Each driven roll of the crimper has a flanged hub on its shaft end. A key carries the 36 N m of torque. What is missing is the piece that holds the hub endwise, pressed against the bearing behind it.

The hub has a 30 mm bore that opens into a recess 38 mm across. From the floor of that recess:

- the hub's end face is 5 mm out;
- a centring ring stands out to 8 mm, and the cardan shaft's flange closes over it, so nothing may pass that level;
- the shaft ends 4 mm inward, with an M8 thread 19 mm deep on its axis.

The load is the pull of an M8 screw. The whole pull must reach the hub, and none of it may be lost on the shaft's end. The place gets wet. Make 80 a year.

The screw must pull on the hub alone, so this is a stepped washer that bears on the recess floor and stays clear of the shaft. Its 3 mm spigot ends 1 mm before the shaft's end.

The spigot is 29.8 mm across and centres the washer in the 30 mm bore. It also makes the washer 8 mm thick around the screw. The rim is 37.5 mm across, so it drops into the 38 mm recess and rests on the floor around the bore.

At 5 mm thick the rim ends level with the hub's face. A countersunk M8 head is (17.9 - 8)/2 = 5 mm deep and sinks flush, which leaves 3 mm free below the cardan flange.

All its surfaces are round about one axis, so it is turned from C45 bar. Electroless nickel keeps rust away.

CAD program (OpenSCAD, mm):

```openscad
// Hub washer.

$fn = 96;

SCREW = 8;
CLEAR = 9;  // ISO 273 medium
COUNTERSUNK = 2.24;  // ISO 10642 head, in diameters
HUB_BORE = 30;
RECESS_D = 38;
RECESS = 5;
HUB_WASHER_D = RECESS_D - 0.5;
HUB_WASHER_SPIGOT = 3;
CHAMFER = 0.5;

spigot = HUB_BORE - 0.2;
head = COUNTERSUNK * SCREW;

module washer() {
    rotate_extrude()
        polygon([
            [CLEAR / 2, -HUB_WASHER_SPIGOT],
            [spigot / 2 - CHAMFER, -HUB_WASHER_SPIGOT],
            [spigot / 2, -HUB_WASHER_SPIGOT + CHAMFER],
            [spigot / 2, 0],
            [HUB_WASHER_D / 2, 0],
            [HUB_WASHER_D / 2, RECESS - CHAMFER],
            [HUB_WASHER_D / 2 - CHAMFER, RECESS],
            // 90 degree countersink
            [head / 2, RECESS],
            [CLEAR / 2, RECESS - (head - CLEAR) / 2]
        ]);
}

washer();
```
